- Ties together the front ends of two upright support plates under a robot's turning waist.
- Datum: the middle between those plates, at the height of their top edges.
- The support plates are 10 mm thick and centred 45 mm to either side. Each has two M5 threads in its front edge, 22 and 50 mm below the top.
- A horizontal platform rests on the top edges, so nothing may rise above them.
- When the robot reaches sideways, one support is pushed down and the other up, by at most 1.1 kN each.
- People pass in front: no screw head may stand out.
- Indoors, dry. 20 needed a year.

A flat plate screwed to both edges keeps the supports from moving against each other. I cut it by laser from 6 mm 6061: the form is only an outline and holes, and 6 mm takes countersunk M5 heads flush.

It is 104 mm wide, 2 mm past each support, and 62 mm high, ending level with the top. The corners have a 3 mm radius.

A window of 44 x 14 mm lies near the upper edge, with a 13 mm hole lower on one side. Where the two overlap, about 38 mm of height remains, so the full 1.1 kN gives 1,100 / (38 x 6) = 5 MPa of shear. Four M5 screws, two in each support, hold the plate.

The part in CadQuery (millimetres):

```python
"""Front plate. The supports' top edges lie at z = 540 and their front edges at y = -44; x = 0 is the middle between them, and the screw heads look toward -y."""

import cadquery as cq

BOTH = LEFT, RIGHT = 1, -1
CLEARANCE = {2: 2.4, 2.2: 2.6, 2.5: 2.9, 3: 3.4, 4: 4.5, 5: 5.5, 6: 6.6, 8: 9}
PROFILE = 40
SADDLE_Z, SADDLE_FRONT, SADDLE_T, FRONT_T = 478, -44, 10, 6
YAW_BASE_Z = 540
SCREW_D = 5


def panel(u0, u1, v0, v1, radius):
    """A rectangle between limits, with round corners."""
    return (
        cq.Workplane("XZ", origin=(0, SADDLE_FRONT, 0))
        .center((u0 + u1) / 2, (v0 + v1) / 2)
        .rect(abs(u1 - u0), abs(v1 - v0))
        .extrude(FRONT_T)
        .edges("|Y")
        .fillet(radius)
    )


screw_spots = [(s * (PROFILE + SADDLE_T / 2), SADDLE_Z + z) for s in BOTH for z in (12, 40)]

half = PROFILE + SADDLE_T + 2
plate = (
    panel(-half, half, SADDLE_Z, YAW_BASE_Z, 3)
    .cut(panel(-22, 22, YAW_BASE_Z - 20, YAW_BASE_Z - 6, 3))
    .faces("<Y")
    .workplane(origin=(0, 0, 0))
    .pushPoints([(-24, SADDLE_Z + 13)])
    .hole(13)
    .faces("<Y")
    .workplane(origin=(0, 0, 0))
    .pushPoints(screw_spots)
    .cskHole(CLEARANCE[SCREW_D], 2 * 1.12 * SCREW_D, 90)
)

result = plate
```
